- Carries the fixed lower pin of a scissor linkage on a wooden toy.
- Stands on a 3 mm floor plate, in a vertical plane running front to back. The floor has a slot there, 3.2 mm wide and 7 mm deep, open at its front edge.
- Datum: the floor's top front edge. Pin centre: 8.0 mm behind it, 9.4 mm above it.
- The pin is a 5 mm dowel. Two links, each 3 mm thick with round ends of 8.5 mm radius, swing on it side by side outside the bracket, with 0.2 mm between the layers.
- Load: normally next to nothing. If a child jams the linkage, up to 25 N at the pin, up or down.
- Indoor use, assembled by a child with wood glue.
- Yearly need: 20,000.

The load runs up and down, a few millimetres beside the bracket, so a flat 3 mm plate is enough, routed from plywood with the grain either way.

It is halved into the floor. A slot from its rear edge takes the floor, and the wood in front of that slot fills the floor's own slot. The bracket slides in from the front and has material both above and below the floor, so a pull or a push at the pin bears on wood and the glue only keeps it from sliding out. The slot is 3.2 mm wide, which leaves room for glue.

The section that joins the upper and lower halves is 13 mm wide. With 25 N acting 7.5 mm from its middle, bending gives 187 / (3 x 13² / 6) = 2.2 MPa and tension 0.6 MPa. The links pull on average 4.8 mm outside the plate's middle, which adds 120 / (13 x 9 / 6) = 6 MPa: about 9 MPa in all.

The pin's hole is 5.4 mm, with over 5 mm of wood round it. The front and top are one smooth curve, and the corners that fingers can reach are all blunter than a right angle. The one sharp point, 61 degrees at the slot's lower lip, lies against the floor's underside.

The part in CadQuery (millimetres):

```python
"""Scissor bracket, seen from its side: x forward, y up. The floor's top front edge is at (56, 13).

SCISSOR_FOOT, the pin's place, is turned 4 degrees about the origin into these axes.
"""

import math
import cadquery as cq

PLY = 3
RUNNING_HOLE = 5.4
SLOT_PLAY = 0.1  # on each side of a plate in a glued slot
CORNER = 0.8  # inside corners and slot reliefs are routed, not die-cut
RELIEF_INSET = 0.5
FRAME_LEAN = 16
FLOOR_W = 10
BRACKET_LAP = 49
SCISSOR_BRACKET = [(39, 15), (41, 27), (49, 31), (58, 26), (62, 12), (58, 0), (48, -9)]
SCISSOR_BRACKET_HEEL = [(46, -8), (44, 6)]
ROD_LEAN = 20
SCISSOR_FOOT = (49.5, 19)


def turned(point, angle):
    x, y = point
    a = math.radians(angle)
    return x * math.cos(a) - y * math.sin(a), x * math.sin(a) + y * math.cos(a)


SKEW = ROD_LEAN - FRAME_LEAN


def ply_slot(x0, x1, y, play=SLOT_PLAY):
    """The slot for a plate that lies from y to y + PLY, its corners relieved so that a square edge seats in it."""
    wide, high = x1 - x0, PLY + 2 * play
    middle = cq.Workplane("XY", origin=((x0 + x1) / 2, y + PLY / 2, 0))
    reliefs = (
        middle.rarray(wide - 2 * RELIEF_INSET, high - 2 * RELIEF_INSET, 2, 2)
        .circle(CORNER)
        .extrude(PLY)
    )
    return middle.rect(wide, high).extrude(PLY).union(reliefs)


curve = SCISSOR_BRACKET
heel = SCISSOR_BRACKET_HEEL
hole = SCISSOR_FOOT

bracket = (
    cq.Workplane("XY")
    .spline(curve)
    .lineTo(*heel[0])
    .lineTo(*heel[1])
    .close()
    .extrude(PLY)
)

# the heel's inside corner
bracket = bracket.edges(cq.selectors.NearestToPointSelector((*heel[1], PLY / 2))).fillet(CORNER)

result = bracket.cut(ply_slot(0, BRACKET_LAP, FLOOR_W)).cut(
    cq.Workplane("XY").pushPoints([turned(hole, SKEW)]).circle(RUNNING_HOLE / 2).extrude(PLY)
)
```
